- Links a squeegee's trailing arm to a carrier that tilts sideways with the floor. 600 a year.
- Datum: the middle of the arm's end pivot; y rearward, z up; left is −x, as seen from the machine's front.
- Arm: outer faces at x ±56.5. 10 mm pivot screws run in bushes 12 mm outside, whose 1 mm flanges need 0.5 mm of play.
- Tilt bearing: a 32 mm tube along y at x 0, z 0, from y −22 to 33, joined to this part.
- Carrier: its flat top is 25 mm below the tilt axis, and its upright flange begins at y 36. This part must stop its tilt at ±3°.
- Down spring: hooks on a 10 mm peg at y 5, z 85, which is held on the left and points inward. It pulls 65 N forward and down.
- Load: a knock of 147 N m about z.
- Wet floors, detergent.

Two pivots and a cross tube ask for a U seen from above: two cheeks outside the arm and a plate behind it. I fold it from 6 mm S235.

Flange and play put the cheeks' inner faces at ±58 mm. Their 12 mm bush seats are reamed in line after folding, because a bend would never hold them true. The back plate has a 32.2 mm hole for the tube.

The cheeks' lower edges do the stopping. Their outer faces are 64 mm out, so 3° needs about 3.3 mm over the carrier's top. The left cheek rises to 98 mm for the spring's peg; the right one stops at 22.

The knock bends the back plate. About 53 N m reaches the tube's edge on a section 44 × 6 mm, which is 200 MPa against 235. That is the weak place, and it needs a proof pull on the first piece.

Tumbling breaks the edges before coating.

The model, in FreeCAD:

```python
"""Rocker. It stands on the arm's end. Its cheeks stop the carrier's tilt, and the left one takes the down spring.

It is drawn where it sits in the machine: the brief's datum is at x 0, y 1115, z 105, and left is -x.
"""

import math
import FreeCAD as App
import Part
from FreeCAD import Vector

X, Y, Z = Vector(1, 0, 0), Vector(0, 1, 0), Vector(0, 0, 1)
SIDES = (-1, 1)


def cos(a):
    return math.cos(math.radians(a))


def tan(a):
    return math.tan(math.radians(a))


WELD_GAP = 0.2
BUSH = (10, 12, 9, 18)  # bore, outside, length, flange
BUSH_FLANGE, BUSH_PLAY = 1, 0.5
HINGE_AT, HINGE_BAR = Vector(0, 975, 105), (24, 50)
ARM_L = 140
ROCKER_AT, ROCKER_T, ROCKER_BEND = HINGE_AT + Y * ARM_L, 6, 8
ROCKER_TUBE = (32, 22)
ROCKER_Y = (1093, 1148)
TILT_PLAY = 3
CARRIER_Z = 75
CARRIER_T = 5
DOWN_ENDS = ((1000, 128), (1120, 190))
PEG_D = 10


def outline(*corners):
    """A face in y and z through corners (y, z) or (y, z, radius)."""
    points = [Vector(0, c[0], c[1]) for c in corners]
    bends = []
    for i, c in enumerate(corners):
        p = points[i]
        if len(c) < 3:
            bends.append([p])
            continue
        r = c[2]
        a = (points[i - 1] - p).normalize()
        b = (points[(i + 1) % len(points)] - p).normalize()
        half = a.getAngle(b) / 2
        reach = r / math.tan(half)
        middle = p + (a + b).normalize() * (r / math.sin(half) - r)
        bends.append([p + a * reach, middle, p + b * reach])
    edges = []
    for i, b in enumerate(bends):
        edges.append(Part.LineSegment(bends[i - 1][-1], b[0]).toShape())
        if len(b) > 1:
            edges.append(Part.Arc(*b).toShape())
    return Part.Face(Part.Wire(edges))


def along_x(face, x0, x1):
    """Extrudes a face that is drawn in y and z."""
    return face.translated(X * x0).extrude(X * (x1 - x0))


EAR_X = HINGE_BAR[1] + BUSH_PLAY + BUSH_FLANGE
ROCKER_X = EAR_X + CARRIER_T + BUSH_PLAY + BUSH_FLANGE

(_, y, z), (peg_y, peg_z), t = ROCKER_AT, DOWN_ENDS[1], ROCKER_T
flat, fold, top = ROCKER_X - ROCKER_BEND, ROCKER_Y[1] - t - ROCKER_BEND, z + 22
low = z + (ROCKER_X + t) * tan(TILT_PLAY) - (z - CARRIER_Z - CARRIER_T) / cos(TILT_PLAY)

plate = Part.makeBox(2 * flat, t, top - low, Vector(-flat, ROCKER_Y[1] - t, low))

axis = Vector(flat, fold, low)
bend = Part.makeCylinder(ROCKER_BEND + t, top - low, axis, Z, 90)
bend = bend.cut(Part.makeCylinder(ROCKER_BEND, top - low, axis, Z))

parts = [bend, bend.mirror(Vector(0, 0, 0), X)]
for s in SIDES:
    crest = [(fold, top), (y - 17, top, 16)] if s > 0 else [(fold, peg_z + 13, 12), (peg_y - 13, peg_z + 13, 12), (y - 17, top, 30)]
    parts.append(along_x(outline((fold, low), *crest, (y - 17, low, 12)), s * ROCKER_X, s * (ROCKER_X + t)))
rocker = plate.multiFuse(parts).removeSplitter()

bush_hole = Part.makeCylinder(BUSH[1] / 2, 4 * ROCKER_X, Vector(-2 * ROCKER_X, y, z), X)
peg_hole = Part.makeCylinder((PEG_D + WELD_GAP) / 2, t + 2, Vector(-ROCKER_X - t - 1, peg_y, peg_z), X)
tube_hole = Part.makeCylinder((ROCKER_TUBE[0] + WELD_GAP) / 2, ROCKER_Y[1] - fold + 1, Vector(0, fold, z), Y)
for hole in (bush_hole, peg_hole, tube_hole):
    rocker = rocker.cut(hole)

result = rocker
Part.show(result)
```
